A live metal bridge, 13 mm wide and at up to 380 V, lies right under the metal spindle of a gauge's setting knob and has to be covered; the cover also bears the rating and keeps a loose axle from coming out. With the spindle's axis as origin and heights from the bridge's face, the bridge runs from y = -40 to 6.5 mm with a rounded end, a stud's head on the axis is 4.2 mm across and 0.5 mm high, the 2 mm axle inside it ends at 0.4 mm, and 2.2 mm tapping screws pass the bridge at (0, -15) and (0, -27). Pressed down, the spindle comes to 4.1 mm and a sleeved finger to 4.2 mm, and two moving pins must strike the bridge's long edges as their end stops. Make 10,000 a year.

This is an insulating lid with a flat face for the rating, so a flat moulding in PBT-GF30 V0 does the work of cover, label and axle stop.

It is 1.6 mm thick, which leaves 2.5 mm of air under the pressed spindle. The outline follows the bridge but is 0.4 mm narrower on each side, which is 12.2 mm wide. This lets the moving pins strike metal and not the plate. The 2.2 mm screws have 0.1 mm of play all round in the plate's 2.4 mm holes and as much in the bridge's, so the plate can sit 0.2 mm to one side. If it were only 0.1 mm narrower, it could then stand 0.1 mm proud of the bridge's edge. At 0.4 mm it stays 0.2 mm behind that edge, which also allows for a slight skew and the moulding's tolerance.

Underneath, a pocket 5 mm across and 0.8 mm deep takes the stud's head. Its floor is 0.4 mm above the axle's end, so the axle can float a little but not leave. The 0.8 mm of plastic above the pocket still covers the live stud.

The two screws that hold the bridge hold the plate too. Their heads sit in counterbores 4.8 mm wide and 0.8 mm deep, and end 2.6 mm above the bridge, 1.6 mm below the finger. The heads can be live, since the screws pass through the bridge, so the finger needs its sleeve.

The model, in FreeCAD:

```python
"""Rating plate. Covers the live bridge and stud under the knob's spindle, and shuts the axle in."""

import FreeCAD as App
import Part
from FreeCAD import Vector

BRIDGE_W = 13
BRIDGE_SCREWS = [(0, -15), (0, -27)]
BRIDGE_END, LABEL_T, LABEL_POCKET = -40, 1.6, 0.8


def upright_edges(shape, y):
    """The corner edges of the plate at y."""
    return [e for e in shape.Edges
            if abs(e.CenterOfMass.z - LABEL_T / 2) < 1e-6 and abs(e.CenterOfMass.y - y) < 1e-6]


half = BRIDGE_W / 2 - 0.4  # behind the bridge's edges, even with the screws' play
plate = Part.makeBox(2 * half, half - BRIDGE_END, LABEL_T, Vector(-half, BRIDGE_END, 0))
plate = plate.makeFillet(0.5, upright_edges(plate, BRIDGE_END))
plate = plate.makeFillet(6, upright_edges(plate, half))

plate = plate.cut(Part.makeCylinder(2.5, LABEL_POCKET))
for x, y in BRIDGE_SCREWS:
    plate = plate.cut(Part.makeCylinder(2.4 / 2, LABEL_T + 2, Vector(x, y, -1)))
    plate = plate.cut(Part.makeCylinder(4.8 / 2, LABEL_POCKET + 1, Vector(x, y, LABEL_T - LABEL_POCKET)))

result = plate
Part.show(result)
```
